Each end of a manipulator's two boom links turns on a 30 mm pin, through a pair of sealed ball bearings, 30 × 62 × 20 mm. We need the piece that holds those bearings in the link. The link is a steel box section, 100 mm deep and 60 mm wide along the pin, and one link has 20 mm plates on both sides of it at one end. The forks that straddle the links are 160 mm wide inside at one end and 120 mm at the other, and one design should serve all four places. The worst place sees 19 kN across the pin, and up to 0.75 kNm tries to twist the link in its fork. Four go into each machine, 160 a year.

Twist is what asks for length. At 110 mm the boss fills the narrower 120 mm fork with 5 mm to spare each side, and puts the bearing centres 90 mm apart. There 0.75 kNm becomes 8.3 kN on each bearing. The same length stands 5 mm proud of the side plates where they occur, which leaves a corner for the weld.

I turn it from S355, which welds well to the box, with an 80 mm outside. That leaves a 9 mm wall and fits within the link's 100 mm depth.

The bore runs straight through at 61.99 mm, so one pass lines up both seats; it is finished after welding, as the heat would pull it. Two circlip grooves, 65 mm across, stop the bearings 35 mm either side of the middle, in place of turned shoulders.

The model, in build123d:

```python
"""Link boss."""

from build123d import *

BALL_FIT = 0.01
BOSS_D, BOSS_L = 80, 110
BOOM_BEARING = (30, 62, 20)  # 4206-2RS C3
BOOM_CLIP = (65, 2, 5.5)  # DIN 472: groove, thickness, width
BOSS_SHOULDER = BOSS_L / 2 - BOOM_BEARING[2]


def half_section(*points):
    """Half the section of a turned piece, as radius and height; a third number chamfers that corner."""
    path = []
    for before, here, after in zip(points[-1:] + points[:-1], points, points[1:] + points[:1]):
        corner = Vector(*here[:2])
        path += [corner + (Vector(*other[:2]) - corner).normalized() * here[2] for other in (before, after)] if len(here) > 2 else [corner]
    with BuildSketch(Plane.XZ) as sketch:
        with BuildLine():
            Polyline(*path, close=True)
        make_face()
    return sketch.sketch


def clip_grooves(seat, clip, low, high):
    """Profile points, from the top down, of a bore's grooves for two rings DIN 472 whose outer faces lie at low and high."""
    root, t = clip[0] / 2, clip[1]
    return [p for a, b in ((high + 0.15, high - t), (low + t, low - 0.15)) for p in ((seat, a), (root, a), (root, b), (seat, b))]


with BuildPart() as boss:
    seat, half = (BOOM_BEARING[1] - BALL_FIT) / 2, BOSS_L / 2
    revolve(half_section((seat, -half, 1), (BOSS_D / 2, -half, 1), (BOSS_D / 2, half, 1), (seat, half, 1),
                         *clip_grooves(seat, BOOM_CLIP, -BOSS_SHOULDER, BOSS_SHOULDER)))

result = boss.part
```
